Closes a telescope mount's pedestal and carries the turning unit, which hangs below it. Datum: centre of the underside.

- Pedestal flange below: Ø497.8 mm, bore Ø431, twelve M6 threads on Ø484 from 0°, 15 mm deep. A Ø6 clocking pin on the same circle at 15° enters it.
- Bearing housing: Ø419.75, top face at +3 mm, three M12 threads on Ø376 at 96°, 216° and 336°, a Ø6 pin at 156° on the same circle.
- Scale ring: Ø306, seated at +34 mm, three M4 screws on Ø295 from 5°.
- Rotating sleeve through the middle: Ø280.
- Two M10 accessory threads in the top, 171 mm out, at -46° and -53°.
- Load on the three M12 screws: 2.5 kN down, 370 N m of twist, and 450 N m of tilt when somebody leans on the mount.
- Dew. Four a year.

Everything hangs from three screws. The worst one takes 2,500 / 3 + 450 / (1.5 x 0.188) = 2.4 kN at most, so the ring must be stiff between them and the flange. The screws lie 27.5 mm inside the flange's edge. A section 36 mm thick, 30 mm under the screw seats, hardly bends over that distance.

I cut the blank from 6061 plate by plasma and mill both faces. The housing centres in a Ø420 socket 3 mm deep; the scale ring sits in a Ø306.12 seat 2 mm deep. The Ø284 bore leaves the sleeve 2 mm all round.

M12 heads bear on large washers in Ø46 spots, which spread the load on aluminium. The twelve M6 heads sink in 14 mm counterbores, so none stands proud and an M6 x 35 reaches 13 mm into the flange. The outer diameter is 520 mm. Anodising protects it from dew.

The model, in CadQuery:

```python
"""Top ring."""

import math
import cadquery as cq

PITCH = {3: 0.5, 4: 0.7, 5: 0.8, 6: 1, 8: 1.25, 10: 1.5, 12: 1.75, 20: 2.5}
CORE = {3: 2.5, 4: 3.3, 5: 4.2, 6: 5, 8: 6.8, 10: 8.5, 12: 10.2}
CLEAR = {3: 3.4, 4: 4.5, 5: 5.5, 6: 6.6, 8: 9, 10: 11, 12: 13.5}
SINK = {3: 6.5, 4: 8, 5: 9.5, 6: 11, 8: 14, 12: 20}
RUN_OUT = 3  # pitches of drilled hole under a blind thread
PILOT_FIT = 0.12
LEAD_IN, EDGE = 1, 0.5
PIN_D, PIN_L = 6, 16  # clocking pins, with which each flange fits one way only
PIN_PRESS, PIN_SLIP, PIN_DEPTH = PIN_D - 0.03, PIN_D + 0.2, PIN_L / 2 + 2
TOP_D, TOP_T, TOP_BORE, TOP_PCD = 520, 36, 284, 484
TOP_SINK = 14
UNIT_TURN = 36
SCALE_D = 306
SCALE_SEAT = 2
SCALE_PCD = 295
HANGER_PCD, HANGER_FIRST, HANGER_SPOT, HANGER_SPOT_DEPTH = 376, 60, 46, 3
EYE_HOLES = [(171, -46), (171, -53)]  # radius, angle
HOUSING_D = 420
HOUSING_SEAT = 3
SCALE_THREAD = 11
EYE_THREAD = 18


def polar(r, angle):
    return r * math.cos(math.radians(angle)), r * math.sin(math.radians(angle))


def on_circle(d, count, first=0):
    return [polar(d / 2, first + k * 360 / count) for k in range(count)]


def level(z):
    return cq.Workplane("XY", origin=(0, 0, z))


def tapped(body, points, size, depth):
    return body.pushPoints(points).cboreHole(CORE[size], size, depth, depth + RUN_OUT * PITCH[size])


RIM_SCREWS = on_circle(TOP_PCD, 12)
SCALE_SCREWS = on_circle(SCALE_PCD, 3, 5)
TOP_HANGERS = on_circle(HANGER_PCD, 3, HANGER_FIRST + UNIT_TURN)
RIM_PIN = [polar(TOP_PCD / 2, 15)]
TOP_HANGER_PIN = [polar(HANGER_PCD / 2, 120 + UNIT_TURN)]

scale_r = (SCALE_D + PILOT_FIT) / 2

ring = (
    cq.Workplane("XZ")
    .polyline([
        (TOP_BORE / 2, HOUSING_SEAT),
        (HOUSING_D / 2, HOUSING_SEAT),
        (HOUSING_D / 2, EDGE),
        (HOUSING_D / 2 + EDGE, 0),
        (TOP_D / 2, 0),
        (TOP_D / 2, TOP_T - LEAD_IN),
        (TOP_D / 2 - LEAD_IN, TOP_T),
        (scale_r + EDGE, TOP_T),
        (scale_r, TOP_T - EDGE),
        (scale_r, TOP_T - SCALE_SEAT),
        (TOP_BORE / 2, TOP_T - SCALE_SEAT),
    ])
    .close()
    .revolve(360, (0, 0), (0, 1))
)

ring = (
    ring.copyWorkplane(level(TOP_T))
    .pushPoints(RIM_SCREWS).cboreHole(CLEAR[6], SINK[6], TOP_SINK)
    .pushPoints(TOP_HANGERS).cboreHole(CLEAR[12], HANGER_SPOT, HANGER_SPOT_DEPTH)
)
ring = tapped(ring.copyWorkplane(level(TOP_T - SCALE_SEAT)), SCALE_SCREWS, 4, SCALE_THREAD)
ring = tapped(ring.copyWorkplane(level(TOP_T)), [polar(*p) for p in EYE_HOLES], 10, EYE_THREAD)

# pin holes, drilled upwards from the underside
ring = ring.cut(level(0).pushPoints(RIM_PIN).circle(PIN_PRESS / 2).extrude(PIN_DEPTH))
ring = ring.cut(level(HOUSING_SEAT).pushPoints(TOP_HANGER_PIN).circle(PIN_SLIP / 2).extrude(PIN_DEPTH))

result = ring
```
